- This door closes the lower wheel and belt housing of a band saw. It swings 180 degrees.
- Datum: x = 0 on the hinge line, z = 0 on the housing's base, y = 0 on the column's front, where the door's outer face must lie.
- The right wall's outside is at x = 406. The front lips stand 14.5 behind y = 0.
- The deck's top is at z = 383 right of x = 289. It rises at 45 degrees to z = 420 at x = 252 and stays level to the left.
- Hinges: M4 screws at x = 14, z = 99 ± 12.5 and 323 ± 12.5.
- On the right edge, 8.5 behind the face: M4 screws for a latch bush at z = 217 and for a clear shield at z = 352 ± 12.5.
- The shield's tab, 12 x 3, enters the lower top edge at x = 340, also 8.5 behind the face.
- Indoors, sawdust; 1,500 a year.

The door has to cover a stepped opening, stay flat and carry screws in its edge. A tray does all three: 1.5 mm DC01, laser-cut, with a 14 mm flange folded along each of its six edges. The flanges end 0.5 mm in front of the housing's lips.

The outline runs from x = 1 to 406 and from z = 5 up to 413, with the step at 378. It follows the deck 5 to 7 mm below its top.

At the hollow corner of the step, two flanges would overlap in the flat sheet, so they are mitred there. The other corners keep small bend reliefs.

The hinge and edge screws pass through 4.5 mm holes. The shield's tab gets a slot of 14 x 3.5 mm, which leaves 1 mm at each end for lining it up.

The part in CadQuery (millimetres):

```python
"""Lower door, drawn lying on its back: x runs from the hinge line, y up from the door's lower edge (the brief's z = 5), and z forward from the outer face."""

import cadquery as cq
from math import sqrt

CLEAR = {4: 4.5, 5: 5.5, 6: 6.6, 8: 9, 10: 11, 12: 13}  # clearance holes
FRONT = -130
SIDE_X = 247
STEP_X = 130
DOOR_T, DOOR_DEEP, DOOR_X = 1.5, 14, -158
LOWER_DOOR_LOW = 528
LOWER_DOOR_TOP = 936
LOWER_DOOR_STEP = 901
HINGE_X = -159
HINGE_ZS = (1715, 1482, 846, 622)
HINGE_HOLE_X = 14
HINGE_HOLE_ZS = (-12.5, 12.5)
LATCH_ZS = (1610, 740)
BUSH_Y = -121.5
WHEEL_D = 350
TYRE_T = 3
WHEEL_X = 25
BLADE_Y = -92
TYRE_R = WHEEL_D / 2 + TYRE_T
BLADE_T = 0.5
BLADE_X = WHEEL_X + TYRE_R + BLADE_T / 2
SHIELD_T, SHIELD_Y, SHIELD_TAB, SHIELD_Z = 3, -31, (-28, -16), 875
SHIELD_SCREWS = [(BUSH_Y, SHIELD_Z + z) for z in HINGE_HOLE_ZS]


def tray(corners, t, deep):
    """A sheet with its face at z = 0 and each edge folded down; corners run anticlockwise, and the flanges are mitred at a hollow one."""
    points = [cq.Vector(x, y, 0) for x, y in corners]
    ways = [(q - p).normalized() for p, q in zip(points, points[1:] + points[:1])]
    inwards = [cq.Vector(-way.y, way.x, 0) for way in ways]
    # distance along the edges from each corner to the flat's corner, negative at a hollow one
    setbacks = [2 * t * a.cross(b).z / (1 + a.dot(b)) for a, b in zip(ways[-1:] + ways, ways)]
    flat = [p + way * s + inward * (2 * t) for p, way, s, inward in zip(points, ways, setbacks, inwards)]
    body = cq.Workplane("XY").polyline([(v.x, v.y) for v in flat]).close().extrude(-t)

    c = sqrt(0.5)
    for k, (p, way, inward) in enumerate(zip(points, ways, inwards)):
        n = (k + 1) % len(points)
        length = (points[n] - p).Length
        ends = ((0, 1, setbacks[k]), (length, -1, setbacks[n]))
        start, end = (v if v > 0 else 3 * t for _, _, v in ends)

        # the corners keep their bend reliefs
        bend = (
            cq.Workplane(cq.Plane(p + way * (start + 0.5), inward, way))
            .moveTo(2 * t, 0)
            .threePointArc((2 * t * (1 - c), -2 * t * (1 - c)), (0, -2 * t))
            .lineTo(0, -deep)
            .lineTo(t, -deep)
            .lineTo(t, -2 * t)
            .threePointArc((t * (2 - c), -t * (2 - c)), (2 * t, -t))
            .close()
            .extrude(length - start - end - 1)
        )
        flange = (
            cq.Workplane(cq.Plane(p + way * (start / 2 + 0.2), inward, way))
            .moveTo(0, -deep)
            .lineTo(t, -deep)
            .lineTo(t, -2.5 * t)
            .lineTo(0, -2.5 * t)
            .close()
            .extrude(length - start / 2 - end / 2 - 0.4)
        )
        body = body.union(bend).union(flange)

        for s, i, v in ends:
            if v < 0:
                mitre = (
                    cq.Workplane(cq.Plane(p, way, inward * -1))
                    .polyline([
                        (s, -2 * t),
                        (s + 0.8 * i, -2 * t),
                        (s + i * (0.8 - v * (deep / (2 * t) - 1)), -deep),
                        (s, -deep),
                    ])
                    .close()
                    .extrude(-t)
                )
                body = body.cut(mitre)
    return body


def door_holes(low, hinge_zs, *edge_zs):
    hinge_holes = (
        cq.Workplane("XY")
        .pushPoints([(HINGE_HOLE_X, z + dz - low) for z in hinge_zs for dz in HINGE_HOLE_ZS])
        .circle(CLEAR[4] / 2)
        .extrude(-DOOR_T)
    )
    edge_holes = (
        cq.Workplane("YZ", origin=(SIDE_X - HINGE_X, 0, 0))
        .pushPoints([(z - low, FRONT - BUSH_Y) for z in edge_zs])
        .circle(CLEAR[4] / 2)
        .extrude(-DOOR_T)
    )
    return hinge_holes, edge_holes


left, right, knee = DOOR_X - HINGE_X, SIDE_X - HINGE_X, STEP_X - HINGE_X
top, step = LOWER_DOOR_TOP - LOWER_DOOR_LOW, LOWER_DOOR_STEP - LOWER_DOOR_LOW
tab = (BLADE_X + sum(SHIELD_TAB) / 2 - HINGE_X, FRONT - BLADE_Y - SHIELD_Y - SHIELD_T / 2)

door = tray([(left, 0), (right, 0), (right, step), (knee, step), (knee - top + step, top), (left, top)], DOOR_T, DOOR_DEEP)
for holes in door_holes(LOWER_DOOR_LOW, HINGE_ZS[2:], LATCH_ZS[1], *(z for _, z in SHIELD_SCREWS)):
    door = door.cut(holes)

# takes the shield's tab
slot = (
    cq.Workplane("XZ", origin=(0, step, 0))
    .center(*tab)
    .rect(SHIELD_TAB[1] - SHIELD_TAB[0] + 2, SHIELD_T + 0.5)
    .extrude(DOOR_T)
)

result = door.cut(slot)
```
